This upright carries the drive that nods a service robot's head.

Datum: the neck's turning axis is z, with z = 0 at the neck drive's output face; x points to the robot's left, y backward. Sizes in mm.

- Below: a round plate, 100 across, top at z = 9. Two M4 screws come up through it at x = 25.5, y = -30 and 28.
- Nod drive: axis along x at y = 0, z = 123. Its mounting face lies at x = 25 and looks outward, with a spigot of 45, six M3 threads on a circle of 53 and a 3 mm dowel 26.5 above the axis. The housing, 60 across, runs inward from there.
- The head's arm turns against the drive's output at x = 31.
- The head's lidar hangs ahead of the upright, from x = -32.5 to 32.5, and nods with the head, 23 degrees each way about the drive's axis. With the head level its lower rear edge lies at y = -52.5, z = 82; with the head fully down that edge swings back to y = -32.3, z = 64.7.
- Keep x below 20 free for cables, and stay within 115 across about the neck's axis, inside a collar.
- Load: the drive's peak of 61 N m about x, and a head of about 2.5 kg.
- Indoor use; 500 a year.

The head's arm sets the tightest limit: it turns at x = 31, only 6 mm beyond the drive's mounting face. The upright is 9 mm thick, so I sink the drive 4 mm into its inner side. That leaves a 5 mm plate for the spigot and 1 mm of air to the arm. The M3 heads are sunk 3.2 mm for the same reason.

I mill it from 6061 aluminium, from five sides. At 500 a year this needs no casting tool, and the drive's seat has to be bored anyway.

A window between drive and foot takes out over 70 g and leaves two legs. The front one is narrowest, about 6.4 mm by 9, because its front edge is hollowed to let the lidar swing past with 1 mm of air. The legs' centres are some 61 mm apart, so the drive's peak puts 61/0.061 = 1,000 N on each: about 17 MPa.

At the bottom the upright sweeps out from 9 to 33 mm and forms a round-edged foot, which steadies it against a push outward. Its two M4 threads are 10 mm deep; over their 58 mm the peak torque pulls with 1.05 kN.

The model, in CadQuery:

```python
"""Left neck cheek: the upright that carries the nod drive. It sweeps out into its foot."""

import math
import cadquery as cq

NECK_Z, NOD_Z = 1407, 1530
CLOSE = 0.02
LEAD = 0.4  # lead-in chamfer

# Arm drive
OUTER = 60  # housing diameter
PLATE = 5  # thickness of the link that the housing is screwed to
SPIGOT = 45  # centres the housing in its link
MOUNT = 53  # bolt circle
DOWEL = 3  # clocks the housing to its link
MOUNT_COUNT = 6

NECK_BASE = 9
COLLAR_TOP = 24
CHEEK_X, CHEEK_T, CHEEK_FOOT, CHEEK_SCREWS, NOD = 21, 9, (-42, 44), (-30, 28), NOD_Z - NECK_Z
FORK_FOOT, FORK_SWEEP = 112, ((54, COLLAR_TOP - 2), (35, 35, 34), (CHEEK_X + CHEEK_T, 64, 60))  # the cheeks sweep out into a round foot: its diameter; front view
CHEEK_OPENING = ((-26, 29, 9), (26, 29, 11), (26, 88, 12), (-24, 88, 9))


def polar(radius, degrees, centre=(0, 0)):
    return (centre[0] + radius * math.cos(math.radians(degrees)), centre[1] + radius * math.sin(math.radians(degrees)))


def outline(plane, corners):
    """A closed wire through corners (u, v) or (u, v, corner radius)."""
    points, turns = [cq.Vector(*c[:2]) for c in corners], []
    for k, c in enumerate(corners):
        p, r = points[k], c[2] if len(c) > 2 else 0
        turn = [p]
        if r:
            a, b = (points[k - 1] - p).normalized(), (points[(k + 1) % len(points)] - p).normalized()
            half = math.acos(max(-1, min(1, a.dot(b)))) / 2
            turn = [p + a * (r / math.tan(half)), p + (a + b).normalized() * (r / math.sin(half) - r), p + b * (r / math.tan(half))]
        turns.append([(v.x, v.y) for v in turn])
    wire = plane.moveTo(*turns[-1][-1])
    for turn in turns:
        wire = wire.lineTo(*turn[0])
        if len(turn) == 3:
            wire = wire.threePointArc(turn[1], turn[2])
    return wire.close()


def belt(plane, wheels):
    """A belt that runs anticlockwise round wheels (u, v, radius); a negative radius is a hollow, 0 a corner."""
    runs = []
    for a, b in zip(wheels, wheels[1:] + wheels[:1]):
        normal = math.degrees(math.atan2(b[1] - a[1], b[0] - a[0]) - math.acos((a[2] - b[2]) / math.dist(a[:2], b[:2])))
        runs.append((polar(a[2], normal, a), polar(b[2], normal, b), normal))
    wire = plane.moveTo(*runs[-1][1])
    for wheel, before, after in zip(wheels, runs[-1:] + runs[:-1], runs):
        wrap = (after[2] - before[2]) % 360 - 360 * (wheel[2] < 0)
        if math.dist(before[1], after[0]) > 1e-6:
            wire = wire.threePointArc(polar(wheel[2], before[2] + wrap / 2, wheel), after[0])
        wire = wire.lineTo(*after[1])
    return wire.close()


wide = FORK_SWEEP[0][0]
side = [(0, NOD, 35), (-91.3, 64, -60), (CHEEK_FOOT[0], 24, 0), (CHEEK_FOOT[0], NECK_BASE, 0), (CHEEK_FOOT[1], NECK_BASE, 0), (CHEEK_FOOT[1], 24, 0)]
front = [(CHEEK_X, NECK_BASE), (wide, NECK_BASE), *FORK_SWEEP, (CHEEK_X + CHEEK_T, NOD + 40), (CHEEK_X, NOD + 40)]

# the upright and its foot
part = (
    belt(cq.Workplane("YZ", origin=(CHEEK_X, 0, 0)), side).extrude(wide - CHEEK_X)
    .intersect(outline(cq.Workplane("XZ"), front).extrude(60, both=True))
    .intersect(cq.Workplane("XY").circle(FORK_FOOT / 2).extrude(NOD + 40))
    .cut(outline(cq.Workplane("YZ", origin=(CHEEK_X, 0, 0)), CHEEK_OPENING).extrude(wide))
)

# M4 threads at their major diameter; the tap drill runs on for two pitches
screws = cq.Workplane("XY", origin=(CHEEK_X + CHEEK_T / 2, 0, NECK_BASE)).pushPoints([(0, y) for y in CHEEK_SCREWS])
part = part.cut(screws.circle(4 / 2).extrude(10)).cut(screws.circle(3.3 / 2).extrude(11.4))

# drive seat: spigot bore with its lead-in, dowel hole, sunk M3 screws, and a recess where the link is thicker
mount_x = CHEEK_X + CHEEK_T - PLATE
nod_mount = cq.Workplane("YZ", origin=(mount_x, 0, NOD))
lead_in = cq.Solid.makeCone(SPIGOT / 2 + LEAD, SPIGOT / 2, LEAD, cq.Vector(mount_x, 0, NOD), cq.Vector(1, 0, 0))
mount_holes = cq.Workplane("YZ", origin=(CHEEK_X + CHEEK_T, 0, NOD)).polarArray(MOUNT / 2, 0, 360, MOUNT_COUNT)
part = (
    part.cut(nod_mount.circle(SPIGOT / 2).extrude(PLATE))
    .cut(cq.Workplane(obj=lead_in))
    .cut(nod_mount.pushPoints([(0, MOUNT / 2)]).circle((DOWEL + CLOSE) / 2).extrude(PLATE))
    .cut(mount_holes.circle(3.4 / 2).extrude(-PLATE))
    .cut(mount_holes.circle(6.2 / 2).extrude(-3.2))
    .cut(nod_mount.circle((OUTER + 0.6) / 2).extrude(PLATE - CHEEK_T))
)

result = part
```
